By sliding along a 3 mm steel arm, this part sets how hard a bite indicator pulls on the fishing line. Together with a 4 g brake screw it should weigh 45 to 55 g, and it needs at least 135 mm of travel on 179 mm of free arm. The brake screw enters from one end face: M7 × 0.75, its shank reaching 12.4 mm deep with a plain 6 mm nose, under an 8 mm head that starts level with the face and must be able to go 0.5 mm further in. Ahead of the nose lies a rubber ring, 3 mm inside with a 1.5 mm cord, which has to grip the arm harder as the screw goes in. Rain and handling are constant; 20,000 a year.

The mass should be short, to leave travel. Brass C360 at 8.5 g/cm³ does it in a cylinder 18 mm across and 24 mm long: 5.39 cm³, or 45.8 g, and 49.7 g with the screw. With 3 mm of screw head outside, 179 − 27 = 152 mm of travel remains. Brass also turns fast and does not rust; it is painted.

From the screw's end the bore steps down from an M7 thread to a 6.3 mm chamber 13 mm deep, then a 90° cone, then a 3.2 mm hole for the arm. The cone turns the screw's push into a squeeze of the ring on to the arm.

The thread stops at 11.3 mm, which leaves the tap 1.7 mm of run-out. A 9 mm countersink lets the 8 mm head sink 0.5 mm before it seats. Chamfers of 1.5 mm keep the rims from catching line or fingers.

CAD program (FreeCAD, mm):

```python
"""Weight."""

import FreeCAD as App
import Part
from FreeCAD import Vector

EDGE = 0.3  # chamfer on small metal pieces
WEIGHT_D = 18
WEIGHT_L = 24
WEIGHT_CHAMFER = 1.5
WEIGHT_BORE = 3.2
GLAND_M = 7
GLAND_THREAD = 11.3
CHAMBER_D = 6.3
CHAMBER_DEPTH = 13
SEAT_D = 6
COLLAR_D = 8
COLLAR_GAP = 0.5
GLAND_MOUTH = COLLAR_D + 2 * COLLAR_GAP  # the collar is the brake screw; its head can sink into this countersink

weight = Part.makeCylinder(WEIGHT_D / 2, WEIGHT_L)
rims = [e for e in weight.Edges if isinstance(e.Curve, Part.Circle)]
weight = weight.makeChamfer(WEIGHT_CHAMFER, rims)

bore = Part.makeCylinder(WEIGHT_BORE / 2, WEIGHT_L)
chamber = Part.makeCylinder(CHAMBER_D / 2, CHAMBER_DEPTH, Vector(0, 0, WEIGHT_L - CHAMBER_DEPTH))
gland = Part.makeCylinder(GLAND_M / 2, GLAND_THREAD, Vector(0, 0, WEIGHT_L - GLAND_THREAD))
mouth = Part.makeCone(0, GLAND_MOUTH / 2, GLAND_MOUTH / 2, Vector(0, 0, WEIGHT_L - GLAND_MOUTH / 2))
weight = weight.cut(bore).cut(chamber).cut(gland).cut(mouth)

# The cone that wedges the brake ring on to the arm
seat = Part.makeCone(
    0, SEAT_D / 2, SEAT_D / 2, Vector(0, 0, WEIGHT_L - CHAMBER_DEPTH - SEAT_D / 2)
)
weight = weight.cut(seat)

bottom = [
    e for e in weight.Edges if isinstance(e.Curve, Part.Circle) and abs(e.Curve.Center.z) < 1e-6
]
weight = weight.makeChamfer(EDGE, [min(bottom, key=lambda e: e.Curve.Radius)])

result = weight
Part.show(result)
```
